Two plates straddle the wrist joint of a robot arm and tie it to the forearm. I want the same plate left and right; that makes 200 a year.

Origin on the wrist axis, x outward along the forearm, angles anticlockwise seen from the left. On the left a hub comes in from outside: spigot 49.96 across and 12 long, flange 86. Six M8 screws pass through it on a 68 circle, at 20° and every 60° on. Two 10 mm dowels on the same circle, at 170° and 350°, reach 10 mm past its flange. On the right a hollow stub has the same spigot and uses four of those screws, which also hold the gearmotor.

The forearm ends in a block 80 high, from x = -144 to -74. Each side has M10 threads at x = -124 and -90, y = ±23. The left plate takes the joint's whole torque, 330 N m at peak. A cable clamp with an M4 screw sits at (-66, 12).

The shape is flat, so it is laser cut from 6061-T6 plate. The 50 mm pilot and the holes are then machined in one set-up, which keeps them true to one another. That alone doesn't square the joint to the forearm: the 11 mm holes let each plate shift 0.5 mm either way on its M10 screws, or turn 0.5 / 28.6, which is 1° and moves the pilot, 107 mm from their middle, by 1.9 mm. So the joint must be squared up before the M10 screws are tightened.

Thickness is 12 mm, the spigot's length. That gives the M8 screws 1.5 diameters of thread in the plate itself, with no nuts inside the joint. The dowels take the torque: 330 / 0.068 = 4.9 kN each, or 49 MPa on 10 mm of plate.

The outline is a 48 mm radius round the hub, running straight to the block's 80 mm height, with 6 mm corners. The plate is about 90 mm deep between joint and block, so bending stays near 20 MPa.

Four 11 mm holes take the M10 screws. Each must hold 330 / (4 × 0.0286) = 2.9 kN by friction; a 30 kN clamp at 0.15 holds 4.5. The M4 thread for the clamp is simply unused on the right.

The model, in build123d:

```python
"""Wrist yoke plate."""

import math
from build123d import *

CLEAR = {3: 3.4, 4: 4.5, 5: 5.5, 6: 6.6, 8: 9, 10: 11}


def circle_of(d, count, start=0):
    """Points on a bolt circle."""
    turns = [math.radians(start + 360 * k / count) for k in range(count)]
    return [(d / 2 * math.cos(a), d / 2 * math.sin(a)) for a in turns]


def grid_of(xs, ys):
    return [(x, y) for x in xs for y in ys]


def both(v):
    return (-v, v)


YOKE_IN, YOKE_T = 50, 12
HUB_PILOT = 50
HUB_CIRCLE = 68
HUB_SCREWS, HUB_DOWELS, DOWEL = circle_of(HUB_CIRCLE, 6, 30), circle_of(HUB_CIRCLE, 2), (10, 20)
BLOCK_Z = 185
BLOCK = (100, 2 * YOKE_IN, 20)
BLOCK_SIDE_X = (-37, 0, 37)
SHOULDER_AT = (-68, 278)  # of another joint; no effect on this plate
FOREARM = 356
END_BLOCK_SCREWS = grid_of((20, 54), both(23))
FORE_BLOCK_X = 212
YOKE_R = 48
SHOULDER_FEET = [(x - SHOULDER_AT[0], BLOCK_Z + BLOCK[2] / 2 - SHOULDER_AT[1]) for x in BLOCK_SIDE_X]
WRIST_FEET = [(FORE_BLOCK_X + x - FOREARM, y) for x, y in END_BLOCK_SCREWS]
FITTED_FEET = SHOULDER_FEET[::2]  # places of fitted screws in another joint; this plate has none
FITTED_D = 12  # shoulder diameter, h8
WRIST_YOKE = [(0, 0, YOKE_R), (-138, 34, 6), (-138, -34, 6)]
WRIST_MOTOR = 170
WRIST_TIE = (-66, 12)
UP = (Align.CENTER, Align.CENTER, Align.MIN)
CUT = Mode.SUBTRACT


def wrap(circles):
    """A band anticlockwise round circles (x, y, r; r < 0 presses it in): centre, r, and the angles at which it meets and leaves each."""
    normals = []
    for (x0, y0, r0), (x1, y1, r1) in zip(circles, circles[1:] + circles[:1]):
        normals.append(math.atan2(y1 - y0, x1 - x0) - math.acos((r0 - r1) / math.hypot(x1 - x0, y1 - y0)))
    return [(Vector(x, y), r, a, a + (b - a) % math.copysign(math.tau, r)) for (x, y, r), a, b in zip(circles, normals[-1:] + normals, normals)]


def polar(r, angle):
    return Vector(r * math.cos(angle), r * math.sin(angle))


def outline(circles, grow=0, at=Plane.XY):
    """The face inside such a band."""
    arcs = [[c + polar(r + grow, t) for t in (a, (a + b) / 2, b)] for c, r, a, b in wrap(circles)]
    with BuildSketch(at) as sketch:
        with BuildLine():
            for arc, following in zip(arcs, arcs[1:] + arcs[:1]):
                ThreePointArc(*arc)
                Line(arc[2], following[0])
        make_face()
    return sketch.sketch


def drill(points, d, z0, z1, at=Plane.XY):
    """Holes in the piece that is being built, from z0 to z1 along the plane's normal."""
    with Locations(*(at.location * Pos(x, y, min(z0, z1)) for x, y in points)):
        Cylinder(d / 2, abs(z1 - z0), align=UP, mode=CUT)


def shifted(points, x, y, angle=0):
    turned_points = (Vector(p).rotate(Axis.Z, angle) for p in points)
    return [(x + p.X, y + p.Y) for p in turned_points]


CENTRE = [(0, 0)]
circles = WRIST_YOKE
feet = WRIST_FEET
motor = WRIST_MOTOR
ties = [WRIST_TIE]

with BuildPart() as plate:
    extrude(outline(circles), YOKE_T, dir=(0, 0, 1))
    drill(CENTRE, HUB_PILOT, 0, YOKE_T)
    drill(shifted(HUB_SCREWS, 0, 0, motor), 8, 0, YOKE_T)
    drill(shifted(HUB_DOWELS, 0, 0, motor), DOWEL[0], 0, YOKE_T)
    for foot in feet:
        drill([foot], FITTED_D if foot in FITTED_FEET else CLEAR[10], 0, YOKE_T)
    for tie in ties:
        drill([tie], 4, 0, YOKE_T)

result = plate.part
```
